- Stands at each side of the middle of a server's front tray. It carries the drive shelf, guides a card cage and closes part of the front.
- Datum: tray floor's top z 0, tray's front y 0, centre x 0; right-hand side described, the left is its mirror image.
- Shelf underside: z 110.2. Fixings to floor and shelf: x 114, y 44 and 86.
- Card cage: slides along x 124.3, outside the partition. Its face is at y 12, and the space before it is open to the front.
- Front panel: rear face y 1.2, fixing at x 111, z 100. At x 97, z 100 a quarter-turn stud with a cross pin 6.6 long and 1.6 thick locks behind the partition and pulls forward with 30 N.
- The front is open from x 88.5 to 124, below the panel. Cooling air must pass, fingers and screws must not.
- Shelf and drives: about 3 kg.
- 2,000 a year, left and right together.

Left and right differ only by a mirror, so I make the piece symmetrical about its mid-height: turned over, the right one is the left one. The price is a second rivet hole and stud slot at the bottom of the front flange, which stay unused.

The front must keep screws out, and a countersunk M3 × 3 passes edge-on through any slot wider than 3 mm. Before and behind its riveted flanges the wall ends 3.6 mm from the floor. At the front that gap would let the screw in, under the flange and under the wall as far as the cage's face. So the flange from x 90 outward, its bend and the wall back to y 20 reach 2.6 mm further at top and bottom, which leaves a gap of 1 mm. Inward of x 90 the flange keeps its 3.6 mm, to clear the foot of the grille that closes the middle; the opening left beside the grille is only 1.5 mm wide.

The bottom slot, 4 mm wide, would pass the same screw, so a polycarbonate film 16 wide and 11 high is glued behind it. The film goes on when the partition is fitted, for until then either end can be the bottom.

It is 1.21 mm galvanised steel, punched on a turret and folded three times. The wall stands at x 124, 0.3 from the cage. Top and bottom flanges, 62 long, turn inward and take two rivets each; the cage's side stays smooth.

The front flange reaches x 85.5, so it laps 3 mm behind whatever closes the middle. Its hexagonal vents are 2.65 across at 3.9 pitch, (2.65 / 3.9)² = 46% open, with webs about as wide as the sheet is thick.

The stud slots are 7.4 × 4 mm. The 6.6 mm pin passes upright and locks when turned across.

CAD program (FreeCAD, mm):

```python
"""Partition, the right one.

Z 0 is its mid-height, 55.1 above the tray floor's top.
The heights among the constants start 2.6 below that top.
"""

import math
import FreeCAD as App
import Part
from FreeCAD import Vector

T = 1.21
SHELF_Z = 94
VENT, VENT_PITCH = 2.65, 3.9  # webs of one thickness
TRAY_Z = T + 0.2
TRAY_TOP = SHELF_Z - T - 0.4
TRAY_FLOOR = TRAY_Z + T
GRILLE_X = 88.5
DRIVE_Z = 114
LEVER_Z = (TRAY_TOP + DRIVE_Z - T) / 2
LEVER_SCREW = 97
STUD_SLOT = (7.4, 4)  # passes the pin of a quarter-turn stud; a film covers the bottom slot
PARTITION_X, PARTITION_Z = 124, (TRAY_FLOOR + DRIVE_Z - T) / 2
PARTITION_RIVETS = [(PARTITION_X - 10, y) for y in (44, 86)]
PANEL_RIVETS = (111, 229)
FRONT_X, FRONT_Y, FRONT_GAP = 90, 20, 1  # outward of x and back to y, the gap that keeps screws out


def pm(half, centre=0):
    return centre - half, centre + half


def block(x, y, z):
    """A box between two limits on each axis."""
    size = [high - low for low, high in (x, y, z)]
    return Part.makeBox(*size, Vector(x[0], y[0], z[0]))


def fillet(solid, radius, chosen):
    """Round the edges whose midpoints are chosen."""
    return solid.makeFillet(radius, [e for e in solid.Edges if chosen(e.CenterOfMass)])


def honeycomb(u, v, pitch=VENT_PITCH):
    """Centres of staggered columns of holes, in the middle of a field."""
    step = pitch * math.sqrt(3) / 2
    columns, rows = int((u[1] - u[0]) / step), int((v[1] - v[0]) / pitch - 0.2)
    return [
        (
            sum(u) / 2 + (i - (columns - 1) / 2) * step,
            sum(v) / 2 + (j - (rows - 1) / 2 + i % 2 / 2 - 0.25) * pitch,
        )
        for i in range(columns)
        for j in range(rows)
    ]


def slot(u, v, length, width):
    """A cutter through the foot, long in Z."""
    r, s = width / 2, (length - width) / 2
    a, b = Vector(u - r, T, v - s), Vector(u + r, T, v - s)
    c, d = Vector(u + r, T, v + s), Vector(u - r, T, v + s)
    outline = [
        Part.Arc(a, Vector(u, T, v - s - r), b),
        Part.LineSegment(b, c),
        Part.Arc(c, Vector(u, T, v + s + r), d),
        Part.LineSegment(d, a),
    ]
    return Part.Face(Part.Wire([g.toShape() for g in outline])).extrude(Vector(0, T, 0))


def hexagon(u, v, diameter):
    """A cutter through the foot, with two corners along X."""
    corners = [
        Vector(
            u + diameter / 2 * math.cos(math.radians(60 * i)),
            T,
            v + diameter / 2 * math.sin(math.radians(60 * i)),
        )
        for i in range(6)
    ]
    return Part.Face(Part.makePolygon(corners + corners[:1])).extrude(Vector(0, T, 0))


x, z = PARTITION_X - T / 2, PARTITION_Z - TRAY_FLOOR - T / 2
heights = pm(LEVER_Z - PARTITION_Z)
front = z + T / 2 - FRONT_GAP  # half height of the front

# Channel with the two riveted flanges
def channel_bends(p):
    return p.x > x - T and abs(p.z) > T


channel = fillet(
    block((x - 17, PARTITION_X), (34, 96), pm(z + T / 2)), 2 * T, channel_bends
).cut(
    fillet(block((x - 17, PARTITION_X - T), (34, 96), pm(z - T / 2)), T, channel_bends)
)

# Upright wall with its foot
def wall_bend(p):
    return p.x > x - T and p.y < 3 * T


wall = fillet(
    block((GRILLE_X - 3, PARTITION_X), (T, 126), pm(front)), 2 * T, wall_bend
).cut(
    fillet(block((GRILLE_X - 3, PARTITION_X - T), (2 * T, 126), pm(front)), T, wall_bend)
)

# Cut back where the flange clears the grille's foot, and behind the front
for low, high in ((-front - 1, 3 - z), (z - 3, front + 1)):
    wall = wall.cut(block((GRILLE_X - 4, FRONT_X), (0, FRONT_Y), (low, high)))
    wall = wall.cut(block((PARTITION_X - 2 * T, PARTITION_X + 1), (FRONT_Y, 127), (low, high)))

rivets = [
    Part.makeCylinder(3.3 / 2, 2 * (z + T), Vector(u, v, -z - T)) for u, v in PARTITION_RIVETS
]

panel_rivets = [
    Part.makeCylinder(3.3 / 2, T, Vector(PANEL_RIVETS[0], T, h), Vector(0, 1, 0)) for h in heights
]
stud_slots = [slot(LEVER_SCREW, h, *STUD_SLOT) for h in heights]
vents = [hexagon(u, v, 2 * VENT / math.sqrt(3)) for u, v in honeycomb((91, 119), pm(40))]

result = channel.fuse(wall).removeSplitter()
result = result.cut(rivets + panel_rivets + stud_slots + vents).removeSplitter()
Part.show(result)
```
